- Carries a motor's power receptacle above its frame and keeps water out to IP67. 20,000 a year.
- Datum: a point on the frame's flat top; the motor's rear is positive.
- Frame: four M3 threads at ±10.5 across and ±5 along. A slot with three leads at +7.5, lined by a bush whose collar is 16 x 8 and 0.8 high. An M4 earth screw at -2.5 that needs 12 mm of width. A through hole at -9.5 with a 4 mm dowel pressed in, its end 0.2 below the flat. All of these openings lie within a 27 mm circle and lead into the motor.
- From +17 rearward the flat belongs to another casting, nominally level with the frame.
- Receptacle, facing up over the datum: flange 35 square, four M3 on 27 square, barrel 25 across. It reaches 9 mm below its flange, which lies on a gasket 0.8 thick when clamped.
- The leads need slack under it. The receptacle's seat may be up to 30 mm high.

Every opening in the frame lies within 27 mm, so one O-ring round them all does the sealing. Its groove runs from 27.6 to 32 across and is 1.15 deep for a 1.5 mm cord. The box bears metal on metal, so the groove alone sets the squeeze. The four screws sit on the floor inside the ring and leave no leak path.

A380 die casting gives walls, bosses and a window in one shot. The walls are thick for a die casting, 4.4 mm at the top and 5.7 mm at the floor, which costs metal and cooling time. The seats are then faced and the groove is cut.

At 20.8 mm high, with a 3.8 mm floor, the box leaves 8.8 mm under the solder cups for curled leads. The window, 13 x 25, spans both the leads and the earth screw. The corners are cored from above and below to avoid thick metal, but a web stays between, so the receptacle's threads are blind.

From +17 rearward the foot is relieved by 0.5 mm: a slightly high neighbour can't lift it off its ring.

The part in CadQuery (millimetres):

```python
"""Connector box."""

import math
import cadquery as cq

STOCK = 0.5  # on the faces of castings that are machined
INNER_DRAFT = 3
POCKET_DRAFT = 5
FRAME_END = 105
LEAD_SLOT_L, LEAD_SLOT_W, LEAD_SLOT_AT = 14, 6, 95.5
BUSH_COLLAR = 1
BUSH_COLLAR_T = 0.8
POWER_SHELL, POWER_AT = (35, 27, 28.6, 25, 2.4), 88
SHELL_THREAD = 5.5
BOX_W, BOX_H, BOX_DRAFT, BOX_OPENING = 40, 20.8, 2, 30
FOOT_W, FOOT_FRONT, FOOT_REAR, FOOT_T = 44, -24.5, 22, 2.8
BOX_FLOOR, BOX_WINDOW, BOX_SCREWS, BOX_HOLE, BOX_CORE_OUTS = 3.8, (13, 25), (21, 10), 3.4, 30.6
BOX_GROOVE = (27.6, 32)
BOX_GROOVE_DEPTH = 1.15
BOX_RELIEF_FROM, BOX_RELIEF = FRAME_END - POWER_AT, 0.5  # the foot stays off the casting behind the frame
COLLAR_RECESS, COLLAR_RECESS_AT = (LEAD_SLOT_L + 2 * BUSH_COLLAR + 0.6, LEAD_SLOT_W + 2 * BUSH_COLLAR + 0.6), LEAD_SLOT_AT - POWER_AT  # for the lead bush
TAP_DRILL = {2: 1.6, 2.5: 2.05, 3: 2.5, 4: 3.3, 5: 4.2, 6: 5}
DRILL_PAST = 2.5  # a blind hole is drilled so much deeper than its thread


def level(z, y=0):
    return cq.Workplane("XY", origin=(0, y, z))


def rounded(width, length, radius):
    return cq.Sketch().rect(width, length).vertices().fillet(radius)


def cones(spacing, d, start, end, draft):
    """Four drafted core pins in a square, d across at z = start, that narrow toward z = end."""
    return level(start).rarray(spacing, spacing, 2, 2).circle(d / 2).extrude(end - start, taper=draft)


def tapped(d, depth):
    """What drill and tap take out under z = 0 for a blind thread."""
    core, drilled = TAP_DRILL[d], depth + DRILL_PAST
    return (
        cq.Workplane("XZ")
        .polyline([
            (0, 0),
            (d / 2, 0),
            (d / 2, -depth),
            (core / 2, -depth),
            (core / 2, -drilled),
            (0, -drilled - core / 2 * math.tan(math.radians(20))),
        ])
        .close()
        .revolve(360, (0, 0, 0), (0, 1, 0))
    )


def box_core():
    """The room in the box, with a screw boss in each corner and the window for the leads."""
    side, boss_at, boss_r = BOX_OPENING / 2, POWER_SHELL[1] / 2, 3.3
    a = boss_at - math.sqrt(boss_r**2 - (side - boss_at) ** 2)  # where a boss meets the side
    m = boss_at - boss_r / math.sqrt(2)
    plan = (
        cq.Sketch()
        .segment((-a, -side), (a, -side))
        .arc((m, -m), (side, -a))
        .segment((side, a))
        .arc((m, m), (a, side))
        .segment((-a, side))
        .arc((-m, m), (-side, a))
        .segment((-side, -a))
        .arc((-m, -m), (-a, -side))
        .assemble()
        .vertices()
        .fillet(2)
    )
    room = (
        level(BOX_H + STOCK)
        .placeSketch(plan)
        .extrude(BOX_FLOOR - BOX_H - STOCK, taper=2.3)
        .faces("<Z")
        .edges()
        .fillet(0.8)
    )
    window = level(BOX_FLOOR).placeSketch(rounded(*BOX_WINDOW, 5)).extrude(-BOX_FLOOR - STOCK, taper=POCKET_DRAFT)
    return room.union(window)


def box_casting():
    foot = (
        level(-STOCK, (FOOT_FRONT + FOOT_REAR) / 2)
        .placeSketch(rounded(FOOT_W, FOOT_REAR - FOOT_FRONT, 4))
        .extrude(FOOT_T + STOCK, taper=POCKET_DRAFT)
        .faces(">Z")
        .edges()
        .fillet(0.8)
    )
    body = level(FOOT_T).placeSketch(rounded(BOX_W, BOX_W, 3)).extrude(BOX_H + STOCK - FOOT_T, taper=BOX_DRAFT)
    step = (  # the low step at the front
        level(FOOT_T, -BOX_W / 2 + 2)
        .placeSketch(rounded(BOX_W - 1, 8, 3))
        .extrude(2.7, taper=INNER_DRAFT)
        .faces(">Z")
        .wires()
        .toPending()
        .extrude(2.3, taper=45)
    )
    return (
        foot.union(body)
        .union(step)
        .cut(box_core())
        # the corners are cored from both sides
        .cut(cones(POWER_SHELL[1], TAP_DRILL[3], BOX_H + STOCK, BOX_H - 6.5, INNER_DRAFT))
        .cut(cones(BOX_CORE_OUTS, 5, -STOCK, 9.5, 3.5))
    )


thread = tapped(3, SHELL_THREAD).val()
threads = (
    level(BOX_H)
    .rarray(POWER_SHELL[1], POWER_SHELL[1], 2, 2)
    .eachpoint(lambda loc: thread.moved(loc), True)
)

box = (
    cq.Workplane("XY")
    .box(2 * FOOT_W, 2 * FOOT_W, BOX_H, centered=(True, True, False))
    .intersect(box_casting())
    # groove for the O-ring
    .moveTo(0, 0)
    .circle(BOX_GROOVE[1] / 2)
    .circle(BOX_GROOVE[0] / 2)
    .cutBlind(BOX_GROOVE_DEPTH)
    # recess for the lead bush
    .moveTo(0, COLLAR_RECESS_AT)
    .slot2D(*COLLAR_RECESS)
    .cutBlind(BUSH_COLLAR_T)
    .moveTo(0, BOX_RELIEF_FROM + FOOT_REAR / 2)
    .rect(FOOT_W, FOOT_REAR)
    .cutBlind(BOX_RELIEF)
    .rarray(*BOX_SCREWS, 2, 2)
    .circle(BOX_HOLE / 2)
    .cutBlind(BOX_FLOOR)
    .cut(threads)
)

result = box
```
